What it joins: a robot's tool flange and a two-finger gripper whose body is a pair of half shells.

- Flange, to ISO 9409-1-50-4-M6: 63 mm across, a 31.5 mm recess 6.5 mm deep, four M6 threads 9 mm deep on a 50 mm circle, and a 6 mm pin on the same circle midway between two threads, which stands 6 mm out of the face. Datum: the flange face, z = 0.
- The shells start at z = 12 and cover the flange screws. They close on the adapter from both sides across a 16 mm gap, in a pocket 24.2 mm wide and 15 mm deep.
- One M4 screw enters from each side, at z = 18, 6 mm either side of the middle.
- The pocket's wide direction lies square to the radius through the pin.
- Load: 12 N m in any direction, with shocks.
- It must be light, as it counts against the arm's payload.
- 20 a year.

The piece is a round disc with a tongue, so I turn it from 6061-T6 bar and mill the tongue afterwards.

A 31.46 mm pilot, 4 mm high, centres it in the flange's recess, and a 6.1 mm hole takes the pin. The disc is 12 mm thick because the shells begin there and the M6 heads have to vanish below them. Counterbores 6.5 mm deep sink the 6 mm heads and leave 5.5 mm of metal under each. An M6 × 12 screw then reaches 6.5 mm into the flange.

The tongue is 24 × 16 mm and 12 mm high, with 4 mm corner radii. Two M4 threads go right through its 16 mm, one for each shell's screw.

Its weakest section is at those threads: 12 N m over about 600 mm³ is 20 MPa, which leaves ample room for shocks.

The part in build123d (millimetres):

```python
"""Gripper adapter."""

from collections import namedtuple
from functools import cache
from math import cos, radians, sin
from build123d import *

TOOL_D = 63
TOOL_PCD = 50
TOOL_RECESS_D = 31.5
ADAPTER_T, TONGUE, TONGUE_BOLT_X = 12, (24, 16, 12), 6
PITCH = {2.5: 0.45, 3: 0.5, 4: 0.7, 5: 0.8, 6: 1, 8: 1.25, 10: 1.5, 12: 1.5}
CLEAR = {2.5: 2.9, 3: 3.4, 4: 4.5, 5: 5.5, 6: 6.6, 8: 9}
UP = (0, 0, 1)
SOUTH = (0, -1, 0)
Drilling = namedtuple("Drilling", "at along d depth through tap tap_depth sink ream")


def plain(at, along, d, depth, through=True, sink=0, ream=False):
    return Drilling(Vector(at), Vector(along), d, depth, through, 0, 0, sink, ream)


def tapped(at, along, m, depth, through=False, pitch=None):
    pitch = pitch or PITCH[m]
    return Drilling(Vector(at), Vector(along), round(m - pitch + 0.001, 1), depth if through else depth + 2.5 * pitch, through, (m, pitch), depth, 0, False)


def drill(holes):
    """Cuts holes into the part being built; blind ones end in the drill's point."""
    cutters = []
    for h in holes:
        r, lead = h.d / 2, 0.5
        mouth = h.tap[0] / 2 if h.tap else r
        side = [(h.sink / 2, -lead), (h.sink / 2, 0), (mouth, h.sink / 2 - mouth)] if h.sink else [(mouth, -lead)]
        side += [(mouth, h.depth + lead)] if h.through else [(mouth, h.tap_depth), (r, h.tap_depth), (r, h.depth)] if h.tap else [(r, h.depth)]
        tip = h.depth + (lead if h.through else 0.3 * h.d)
        section = Face(Wire.make_polygon([(x, 0, z) for x, z in [(0, -lead), *side, (0, tip)]]))
        cutters.append(Plane(h.at, z_dir=h.along) * Solid.revolve(section, 360, Axis.Z))
    if cutters:
        add(cutters, mode=Mode.SUBTRACT)


def polar(r, angle, z=0):
    return Vector(r * cos(radians(angle)), r * sin(radians(angle)), z)


def pitch_circle(count, d, z=0):
    return [polar(d / 2, (k + 0.5) * 360 / count, z) for k in range(count)]


def half_section(points):
    """Sketch of a turned piece's half section from (radius, z) points."""
    with BuildSketch(Plane.XZ) as section:
        Polygon(*points, align=None)
    return section.sketch


TOOL_BOLTS, TOOL_PIN = pitch_circle(4, TOOL_PCD), polar(TOOL_PCD / 2, 90)
ADAPTER_SECTION = [(0, -4), (TOOL_RECESS_D / 2 - 0.5, -4), (TOOL_RECESS_D / 2 - 0.02, -3.5), (TOOL_RECESS_D / 2 - 0.02, 0), (TOOL_D / 2 - 0.5, 0), (TOOL_D / 2, 0.5), (TOOL_D / 2, ADAPTER_T), (0, ADAPTER_T)]
TONGUE_BOLT_Z, TONGUE_R, ADAPTER_SEAT = ADAPTER_T + TONGUE[2] / 2, 4, 5.5
ADAPTER_HOLES = [tapped((side * TONGUE_BOLT_X, TONGUE[1] / 2, TONGUE_BOLT_Z), SOUTH, 4, TONGUE[1], True) for side in (-1, 1)] + [plain((TOOL_PIN.X, -TOOL_PIN.Y, 0), UP, 6.1, 7, through=False)]


@cache
def make_gripper_adapter():
    with BuildPart() as adapter:
        revolve(half_section(ADAPTER_SECTION), Axis.Z)
        with BuildSketch(Plane.XY.offset(ADAPTER_T)):
            RectangleRounded(*TONGUE[:2], TONGUE_R)
        extrude(amount=TONGUE[2])
        with Locations(*[p + (0, 0, ADAPTER_T) for p in TOOL_BOLTS]):
            CounterBoreHole(CLEAR[6] / 2, 5.25, ADAPTER_T - ADAPTER_SEAT, ADAPTER_T)
        drill(ADAPTER_HOLES)
    return adapter.part


result = make_gripper_adapter()
```
